This gear turns a throttle's shaft. Distances y run along the shaft from the air bore. Angles are anticlockwise, seen from the bore, at the rest position.

- Shaft: 7.99 mm; groove 6.6 mm across at y 44.5–47, then flats 6 mm apart, facing 168° and 348°, to 56. Torque 2.3 N m.
- Thrust on a bearing ring 10.6 mm across at y 43.5.
- Driven by a 12-tooth pinion, module 1, shift +0.3, 29 mm away at 167°, y 49.3–56; ratio 46:12.
- Turns +7° to shut, -78° to open.
- Shut stop: screw tip at y 50.8, radius 20.4, 263°, pointing to 165°. Open stop: radial face at 73.3°, from radius 19.3.
- Spring legs, 1.7 mm wire, pinch it at radius 16: at y 31.9 and 6° (0.36 N m), and at y 44.6 and 322° (0.59 N m). They point to 356° and 332°. Coils: 25.7 mm outside, up to y 45.4.
- Carries two 0.15 mm contact brushes at y 55.5, 180° apart. Their fingers touch a track board at y 58.5, at 128° and 308°, radii 8.5 and 12.5.
- 140 °C; 200,000 yearly.

Stops, spring and teeth all load this piece, so it is tough PA6-GF30, moulded directly on the finished shaft. The plastic fills the groove and grips the flats, with no play and no fastener. The hub narrows to the bearing's inner ring at the thrust face.

Only about 101 degrees of a 46-tooth gear are needed. The teeth are 5.5 mm wide; their -0.3 shift keeps the 29 mm centre distance. Behind them a 2.2 mm web saves plastic and cools evenly. The end face below the first tooth meets the open stop, and a pad meets the screw.

A finger reaches between the spring's legs. The far leg presses with 360 / 16 = 23 N, 14 mm from the box that braces the finger. At 2.4 mm thick and about 10 wide, the finger sees some 8 MPa. Its bevelled tip leads in between the legs, and the box keeps the coils down.

Four studs on the back are staked over the brushes. The model shows them staked; they are moulded straight, 1.5 mm across and 1.54 mm high.

The model, in FreeCAD:

```python
"""Sector gear."""

from math import acos, asin, atan2, cos, degrees, hypot, pi, radians, sin, tan
import FreeCAD as App
import Part
from FreeCAD import Vector

DRAFT, CORE_DRAFT, FINE_DRAFT = 1.2, 2, 0.6
SHUT = 5
REST = 12
SHAFT_D = 7.99
SHAFT_YS = (-43, 56)
SHAFT_EDGE = 0.6
FLATS, FLATS_Y, KEY_GROOVE = 6, 47, (6.6, 44.5, 2.5)  # the groove's diameter, start and width; it holds the hub next to its thrust face
BEARING_W = 5
BEARING_YS = (-39.5, 38.5)
RING_DS = (8, 10.6, 11)
MODULE_2 = 1
SECTOR_TEETH = 46
SHIFT, BACKLASH, ROOT_R = 0.3, 0.07, 0.35  # in modules, on each gear
IDLER_ANGLE = 167
SECTOR_RANGE = (-2, 10.85)  # the sector's two ends, in teeth counted from the mesh at rest
SECTOR_YS = (50, 55.5)
WEB = 2.2
DISC_R = 18.5
HUB_R = 6.8
SET_ANGLE = -15
SET_TIP = 3
SET_PAD = (0.5, SET_TIP, -22, -16)
WIRE = 1.7
COILS = 6
COIL_PITCH = 2.1
COIL_Y = 31.85
LEG_R = 2.8
LEG_ANGLES = (-4, -28)
FINGER_RS, FINGER_Y, FINGER_TIP, BRACE_Y = (14.8, 17.2), 30.8, 0.7, 45.8
LID_YS = (59.5, 61.7)
BOARD_T = 1
TRACK_RS = (8.5, 12.5)
WIPER_T = 0.15
WIPER_R = 0.5
WIPER_BENDS = (22, 60)
WIPER_BASE = (4.5, 7.4)
WIPER_ROOT = 0.5
WIPER_ANGLES = (128, 308)
WIPER_HOLES = 3.4
WIPER_PEG = (1.5, 2.5, 0.5)

AXIS = Vector(0, 1, 0)


def polar(r, angle, about=(0, 0)):
    return about[0] + r * cos(radians(angle)), about[1] + r * sin(radians(angle))


SECTOR_ENDS = [IDLER_ANGLE + k * 360 / SECTOR_TEETH for k in SECTOR_RANGE]
TURNS = COILS + (LEG_ANGLES[0] - LEG_ANGLES[1]) / 360
LEG_SIDE, LEG_YS = LEG_R - WIRE / 2, (COIL_Y, COIL_Y + TURNS * COIL_PITCH)
HUB_Y = BEARING_YS[1] + BEARING_W
BOARD_Y = LID_YS[0] - BOARD_T


def across(y, point):
    """A point (x, z) on the plane square to the shaft at y."""
    return Vector(point[0], y, point[1])


def slope(depth, angle=DRAFT):
    return abs(depth) * tan(radians(angle))


def belt(y, circles):
    """The outline of a belt laid anticlockwise round circles (x, z, r)."""
    outs = [
        degrees(atan2(bz - az, bx - ax) - acos((p - q) / hypot(bx - ax, bz - az)))
        for (ax, az, p), (bx, bz, q) in zip(circles, circles[1:] + circles[:1])
    ]
    arcs = []
    for k, (x, z, r) in enumerate(circles):
        turn = (outs[k] - outs[k - 1]) % 360
        arcs.append([across(y, polar(r, outs[k - 1] + turn * t, (x, z))) for t in (0, 0.5, 1)])
    edges = []
    for arc, following in zip(arcs, arcs[1:] + arcs[:1]):
        edges += [Part.Arc(*arc).toShape(), Part.LineSegment(arc[2], following[0]).toShape()]
    return Part.Wire(edges)


def drafted(circles, y0, y1, angle):
    """The solid inside a belt at y0, narrowing towards y1."""
    inset = slope(y1 - y0, angle)
    return Part.makeLoft([belt(y0, circles), belt(y1, [(x, z, r - inset) for x, z, r in circles])], True, True)


def pie(y, r, start, end):
    centre = Vector(0, y, 0)
    a, middle, b = (across(y, polar(r, angle)) for angle in (start, (start + end) / 2, end))
    return Part.Face(Part.Wire([
        Part.LineSegment(centre, a).toShape(),
        Part.Arc(a, middle, b).toShape(),
        Part.LineSegment(b, centre).toShape(),
    ]))


def spline(points):
    curve = Part.BSplineCurve()
    curve.interpolate(points)
    return curve


def turned(points):
    """The solid turned round the shaft's axis from a profile of (x, y)."""
    profile = [Vector(x, y, 0) for x, y in points]
    return Part.Face(Part.makePolygon(profile + profile[:1])).revolve(Vector(0, 0, 0), AXIS, 360)


def gear(y, module, teeth, shift, tooth_at):
    """The face of an involute gear of 20 degrees, with one tooth at the given angle."""
    pitch = module * teeth / 2
    base, tip, root = pitch * cos(radians(20)), pitch + module * (1 + shift), pitch - module * (1.25 - shift)
    involute = lambda r: tan(acos(base / r)) - acos(base / r)
    half = lambda r: degrees((pi / 2 + 2 * shift * tan(radians(20)) - BACKLASH) / teeth + involute(pitch) - involute(max(r, base)))

    # the root fillet touches the flat between two teeth and the involute, where that has unrolled by this angle
    fillet, gap, roll = ROOT_R * module, radians(180 / teeth - half(root)), 0.1
    for _ in range(10):
        turn, reach = gap + roll, base * roll + fillet
        roll -= (base * cos(turn) + reach * sin(turn) - root * cos(gap) - fillet) / (reach * cos(turn))
    turn, reach = gap + roll, base * roll + fillet
    centre = (root * cos(gap) + fillet, base * sin(turn) - reach * cos(turn))

    # the fillet's foot and middle, as radius and angle from the middle of the gap
    (foot_r, foot), (middle_r, middle) = (
        (hypot(x, z), degrees(atan2(z, x)))
        for x, z in (polar(fillet, 180, centre), polar(fillet, 135 + degrees(turn) / 2, centre))
    )
    flank = base * hypot(1, roll)
    radii = [flank + (tip - flank) * k / 6 for k in range(7)]

    curves = []
    for k in range(teeth):
        mid = tooth_at + k * 360 / teeth
        before, after = mid - 180 / teeth, mid + 180 / teeth
        up, down = ([across(y, polar(r, mid + side * half(r))) for r in radii[::-side]] for side in (-1, 1))
        end = across(y, polar(foot_r, after - foot))
        curves += [
            Part.Arc(across(y, polar(foot_r, before + foot)), across(y, polar(middle_r, before + middle)), up[0]),
            spline(up),
            Part.LineSegment(up[-1], down[0]),
            spline(down),
            Part.Arc(down[-1], across(y, polar(middle_r, after - middle)), end),
            Part.LineSegment(end, across(y, polar(foot_r, after + foot))),
        ]
    return Part.Face(Part.Wire([curve.toShape() for curve in curves]))


def make_shaft():
    r, (front, back) = SHAFT_D / 2, SHAFT_YS
    groove_r, groove_y, groove_w = KEY_GROOVE[0] / 2, KEY_GROOVE[1], KEY_GROOVE[2]
    shaft = turned([
        (0, front), (r - SHAFT_EDGE, front), (r, front + SHAFT_EDGE),
        (r, groove_y), (groove_r, groove_y), (groove_r, groove_y + groove_w), (r, groove_y + groove_w),
        (r, back - SHAFT_EDGE), (r - SHAFT_EDGE, back), (0, back),
    ])
    for x in (-FLATS / 2 - SHAFT_D, FLATS / 2):
        shaft = shaft.cut(Part.makeBox(SHAFT_D, back - FLATS_Y, SHAFT_D, Vector(x, FLATS_Y, -r)))
    return shaft


def wiper_place(angle, x, y):
    """A point on the sector's back: the wiper's y points outward at that angle."""
    return across(SECTOR_YS[1], polar(x, angle + 90, polar(y, angle)))


def between_legs(r0, r1, inset=0):
    """The belt's circles between the spring's legs, from radius r0 to r1, with stock for the draft down to each."""
    def corner(r, k):
        side = LEG_SIDE - inset - 0.5 + slope(SECTOR_YS[1] - WEB - LEG_YS[k], FINE_DRAFT)
        return *polar(r + 0.01, LEG_ANGLES[k] + (1, -1)[k] * degrees(asin(side / r))), 0.5
    return [corner(r1 - 0.5, 1), (0, 0, r1), corner(r1 - 0.5, 0), corner(r0 + 0.5, 0), corner(r0 + 0.5, 1)]


def make_sector_gear():
    (front, back), (start, end) = SECTOR_YS, SECTOR_ENDS
    web, rim = back - WEB, MODULE_2 * (SECTOR_TEETH / 2 - 1.25 - SHIFT) - WEB
    thickness = Vector(0, back - front, 0)

    part = gear(front, MODULE_2, SECTOR_TEETH, -SHIFT, IDLER_ANGLE + 180 / SECTOR_TEETH).extrude(thickness)
    part = part.common(pie(front, 30, start, end).extrude(thickness))  # its end face below the first tooth meets the open stop

    # the last tooth's idle tip is left off, to clear the wall
    pitch_disc = Part.makeCylinder(MODULE_2 * SECTOR_TEETH / 2, back - front, Vector(0, front, 0), AXIS)
    part = part.cut(pie(front, 30, end - 6, end).extrude(thickness).cut(pitch_disc))

    # the recess in front of the web, with draft on its rim and both ends
    inset = slope(web - front, CORE_DRAFT)
    x, z = polar(inset / sin(radians((end - start) / 2 - 7)), (start + end) / 2)
    recess = Part.makeCone(rim, rim - inset, web - front, Vector(0, front, 0), AXIS)
    part = part.cut(recess.common(pie(front, 30, start + 7, end - 7).extrude(Vector(x, web - front, z))))

    # pad for the set screw
    x0, x1, z0, z1 = SET_PAD
    set_pad = Part.makeBox(x1 - x0, back - front, z1 - z0, Vector(x0, front, z0))
    part = part.fuse(set_pad.rotated(Vector(0, 0, 0), Vector(0, -1, 0), SET_ANGLE + SHUT - REST))
    part = part.fuse(Part.makeCylinder(DISC_R, back - web, Vector(0, web, 0), AXIS))

    # a box braces the finger and keeps the spring down
    part = part.fuse(drafted(between_legs(HUB_R - 1, FINGER_RS[0] + 1), web, BRACE_Y, FINE_DRAFT))
    part = part.fuse(drafted(between_legs(*FINGER_RS), web, FINGER_Y, FINE_DRAFT))
    for angle, side in zip(LEG_ANGLES, (1, -1)):  # its tip leads in between the legs
        corners = [
            across(y, polar(side * offset, angle + 90))
            for y, offset in (
                (FINGER_Y - 1, LEG_SIDE - FINGER_TIP - 1),
                (FINGER_Y + FINGER_TIP + 1, LEG_SIDE + 1),
                (FINGER_Y - 1, LEG_SIDE + 1),
            )
        ]
        bevel = Part.Face(Part.makePolygon(corners + corners[:1])).extrude(across(0, polar(DISC_R, angle)))
        part = part.cut(bevel)
    part = part.cut(drafted(between_legs(HUB_R + 0.5, FINGER_RS[0] - 1, WEB), BRACE_Y, web, DRAFT))

    hub = turned([
        (0, HUB_Y), (RING_DS[1] / 2 - 0.1, HUB_Y), (RING_DS[1] / 2, HUB_Y + 0.8),
        (HUB_R - 0.2, HUB_Y + 0.8), (HUB_R, web), (0, web),
    ])
    part = part.fuse(hub)

    d, head_d, head_h = WIPER_PEG
    for angle in WIPER_ANGLES:
        for x, y in wiper_holes():
            foot = wiper_place(angle, x, y)
            part = part.fuse(Part.makeCylinder(d / 2, WIPER_T, foot, AXIS))
            part = part.fuse(Part.makeCylinder(head_d / 2, head_h, foot + Vector(0, WIPER_T, 0), AXIS))

    return part.cut(make_shaft().rotated(Vector(0, 0, 0), AXIS, REST)).removeSplitter()


def wiper_edge():
    """Where the base ends, so that the fingers touch the board at x = 0."""
    rise, r = radians(WIPER_BENDS[0]), WIPER_R + WIPER_T / 2
    arm = (BOARD_Y - SECTOR_YS[1] - WIPER_T - 2 * r * (1 - cos(rise))) / sin(rise)
    return -WIPER_ROOT - arm * cos(rise) - 2 * r * sin(rise)


def wiper_holes():
    return [(wiper_edge() - WIPER_BASE[0] / 2, sum(TRACK_RS) / 2 + side * WIPER_HOLES / 2) for side in (-1, 1)]


result = make_sector_gear()
Part.show(result)
```
